Flour and dough creep into the narrow gap between the ends of two pasta rollers and the side plate that carries them. A part is needed to fill that gap.

- Gap: 1.15 mm from the plate to the roller ends.
- Both rollers are 19.9 mm in diameter. One turns on a fixed axis. The other's axis can lie up to 1.05 mm from its bearing's centre, in any direction through half a turn.
- The two bearings are 21.35 mm apart. Their flanges fill 1 mm of the gap and are 16 mm (fixed roller) and 13 mm across.
- Other parts begin 13 mm from either bearing centre.
- The rollers turn at up to 90 rpm and may brush against the part.
- It may touch dough, and is brushed dry.
- It goes in before the rollers, from their side. 30,000 a year.

The part only fills space, but roller ends may rub on it, so I mould it in acetal, which slides well on steel without oil.

It is 1 mm thick, level with the bearing flanges, and so leaves the rollers their 0.15 mm of play. Round each bearing it reaches 11.3 mm. The moving roller reaches 9.95 + 1.05 = 11.0 mm from its bearing's centre, so the liner stays behind it at every position.

Two discs of that size overlap at 21.35 mm spacing, so they become one piece, with 1 mm radii at the waist. The holes are 16.2 and 13.2 mm, 0.2 mm larger than the flanges. Sitting round both flanges, the liner cannot turn, and the rollers keep it against the plate. It needs no fastener.

One flat, even wall makes a simple moulding.

CAD program (CadQuery, mm):

```python
"""Liner. Fills the gap at the rollers' drive end, round the flanges of both bushes."""

import cadquery as cq

SHIELD_D, SHIELD_T = 22.6, 1  # the liner's diameter round each bearing, and its thickness
ROLLER_D = 19.9
KNOB_AXIS = (1.5, -7.5)
MEAN_GAP = 1.45
DRIVE_AXIS = (KNOB_AXIS[0], KNOB_AXIS[1] + ROLLER_D + MEAN_GAP)
SHAFT_D = 10
JOURNAL_D = 7
FLANGE_W = 3
HUB_PLAY = 0.2

drive_disc = cq.Workplane("XY").moveTo(*DRIVE_AXIS).circle(SHIELD_D / 2).extrude(SHIELD_T)
knob_disc = cq.Workplane("XY").moveTo(*KNOB_AXIS).circle(SHIELD_D / 2).extrude(SHIELD_T)

result = (
    drive_disc.union(knob_disc)
    .edges("|Z")
    .filter(lambda e: KNOB_AXIS[1] + 1 < e.Center().y < DRIVE_AXIS[1] - 1)
    .fillet(SHIELD_T)
)

for d, at in ((SHAFT_D, DRIVE_AXIS), (JOURNAL_D, KNOB_AXIS)):
    bore = cq.Workplane("XY").moveTo(*at).circle((d + 2 * FLANGE_W + HUB_PLAY) / 2).extrude(SHIELD_T)
    result = result.cut(bore)
```
